- Carries the left front steering servo of a small rover at the end of a suspension tube. 100 a year, for dry rooms.
- Datum: the steering axis, with z = 0 where the servo's ears rest; x runs to the tail.
- Servo: stands upside down, case 40.4 x 20, from x = -10.1 to 30.3, reaching 6 below the seat. Ears 54.4 x 18.5, from x = -17.1 to 37.3, with holes on 48.5 x 10, centred at x = 10.1. M3 screws from above, often removed.
- Tube: 9.525 square. The centre of its front end lies at x = 40.5, z = 2, 2 mm inboard of the steering axis. It rises 7 degrees to the tail. An M3 thread crosses it vertically, 6 mm from its end.
- Below: a steering plate turns with its top at z = -11, up to 45 mm from the axis.
- Load: a 40 N knock upward along the steering axis, which pulls on the ear screws.

The piece is a short cantilever between tube and servo. It is printed in PETG on its inner side, so the layers run from the socket to the servo's seat, along the main pull.

The deck is 10 mm thick, which leaves 1 mm above the turning plate. The servo's window is open to the outside, so only a strip 4.7 mm wide runs past the case. The front ear screws pull with 40 x 34.4 / 48.5 = 28 N, about 45 mm from the window's rear end. A plain 10 mm strip would see 16 MPa from bending there. A rib that climbs toward the tube makes it 20 mm high, and the stress falls to 4 MPa. The strip also twists, since it stands 12.65 mm inboard of the screws' middle: 28 x 12.65 = 354 N mm gives about 6 MPa of shear at its front end, where it is still 10 mm high. That equals some 11 MPa of tension, and printed PETG bears about 40 along its layers. The bar under the front ears, 9.6 x 10, reaches outward from the strip and is bent across the layers: 28 x 10.3 / 160 = 1.8 MPa, where their bond holds some 20.

The tube sits in a socket 16.3 mm deep with a flared mouth. One countersunk M3 screw enters from below and threads into the tube. Four holes take brass inserts, since the servo will be taken out again.

CAD program (build123d, mm):

```python
"""Left servo holder. About the steering axis, z = 0 on the servo's seat."""

import math
from build123d import *

SIDES = LEFT, RIGHT = -1, 1
FRONT_X = -129
STEER_Y = 99  # steering axes and corner wheels
PIVOT_Z = 116.5  # rocker pivot
SEAT_Z = 88.5  # the servos' ears
BAR_Y = 97
BAR_RISE = 7  # degrees, toward the tail
M3_CLEAR = 3.4
M3_INSERT = 4
SERVO_INSERT_DEPTH = 6.5
M3_SINK = 6.72
PUSH_PLAY, PRINT_PLAY = 0.2, 0.3
LEAD_IN, MOUTH = 0.4, 0.6  # chamfers on the servo's window, and on the socket's mouth
BAR = 9.525
BAR_L, BAR_DROP = 182, 15
BAR_END_HOLE = 85
BAR_SCREW_RECESS = 0.3
BAR_SCREW_DEPTH = 17.5
BAR_SEAT = BAR + PUSH_PLAY
SOCKET_FACE_X, SOCKET_END, SOCKET_TOP, SOCKET_BOTTOM = -91.3, -75, -5, -26.3
LINK_T, DECK_T = 25, 10
OUTER_Y = 109  # the holder's outer face, from the rover's middle
DECK_END = 20  # beyond the steering axis
HOLDER_CHAMFER, CORNER_R = 1.5, 0.8
SERVO_L = 40.4
SERVO_W = 20
SERVO_AXIS = 10.1
SERVO_MID = SERVO_AXIS - SERVO_L / 2
EAR_HOLES = [(SERVO_MID + x, y) for x in (-24.25, 24.25) for y in (-5, 5)]  # 48.5 x 10
DOWN = (Align.CENTER, Align.CENTER, Align.MAX)


def upright(y):
    """A sketch plane with x and z, that extrudes toward -y."""
    return Plane.XZ.offset(-y)


def facing(origin, z, x=None):
    return Plane(origin, x_dir=x, z_dir=z).location


def cut_servo_seat(inboard):
    """A servo's window, open to the outside, with the holes for its inserts."""
    with BuildPart() as seat:
        with Locations((SERVO_MID, -inboard * SERVO_W / 4, 0)):
            Box(SERVO_L + 2 * PRINT_PLAY, 1.5 * SERVO_W + 2 * PRINT_PLAY, 4 * DECK_T)
        with BuildSketch(upright(inboard * (SERVO_W / 2 + PRINT_PLAY))):  # lead-in at both ends
            with Locations((SERVO_MID, 0)):
                Trapezoid(SERVO_L + 2 * (PRINT_PLAY + LEAD_IN), 2 * LEAD_IN, 45, rotation=180, align=(Align.CENTER, Align.MIN))
        extrude(amount=inboard * 1.5 * SERVO_W)
        with Locations(*EAR_HOLES):
            Cylinder(M3_INSERT / 2, SERVO_INSERT_DEPTH, align=DOWN)
    return seat.part


def cut_bar_socket(depth):
    """A square socket for the bar, along x from its flared mouth."""
    with BuildPart() as socket:
        with BuildSketch(Plane.YZ):
            Rectangle(BAR_SEAT + 2 * MOUTH, BAR_SEAT + 2 * MOUTH)
        extrude(amount=MOUTH, taper=45)
        Box(depth, BAR_SEAT, BAR_SEAT, align=(Align.MIN, Align.CENTER, Align.CENTER))
    return socket.part


def bar_in_holder(side):
    return Pos(-FRONT_X, side * (BAR_Y - STEER_Y), PIVOT_Z - SEAT_Z) * Rot(0, -BAR_RISE, 0)


def holder_screw(side):
    return bar_in_holder(side) * facing((-BAR_END_HOLE, 0, SOCKET_BOTTOM), (0, 0, -1))


inner, face = STEER_Y - OUTER_Y + LINK_T, SOCKET_FACE_X - FRONT_X
bar, slope = bar_in_holder(LEFT), math.tan(math.radians(BAR_RISE))
top, bottom = ((bar * Pos(SOCKET_END, 0, z)).position for z in (SOCKET_TOP, SOCKET_BOTTOM))
brow = (face, top.Z - (top.X - face) * slope)
knee = (bottom.X - (bottom.Z + DECK_T) / slope, -DECK_T)
with BuildPart() as holder:
    with BuildSketch(upright(inner)) as side:
        Polygon((-DECK_END, -DECK_T), knee, (bottom.X, bottom.Z), (top.X, top.Z), brow, (face, 0), (HOLDER_CHAMFER - DECK_END, 0), (-DECK_END, -HOLDER_CHAMFER), align=None)
        fillet(side.vertices().sort_by(Axis.X)[-2:], CORNER_R)
    extrude(amount=LINK_T)
    with BuildSketch(upright(inner)):  # rib along the inner edge
        Polygon((-SERVO_AXIS - 1, 0), (face, 0), brow, align=None)
    extrude(amount=inner - SERVO_W / 2 - PRINT_PLAY)
    with Locations(Rot(0, 0, 180)):
        add(cut_servo_seat(-1), mode=Mode.SUBTRACT)
    with Locations(bar * Pos(SOCKET_END, 0, -BAR_DROP) * Rot(0, 0, 180)):
        add(cut_bar_socket(BAR_L / 2 + PRINT_PLAY + SOCKET_END), mode=Mode.SUBTRACT)
    with Locations(holder_screw(LEFT)):
        CounterSinkHole(M3_CLEAR / 2, M3_SINK / 2 + BAR_SCREW_RECESS, BAR_SCREW_DEPTH, 90)

result = holder.part
```
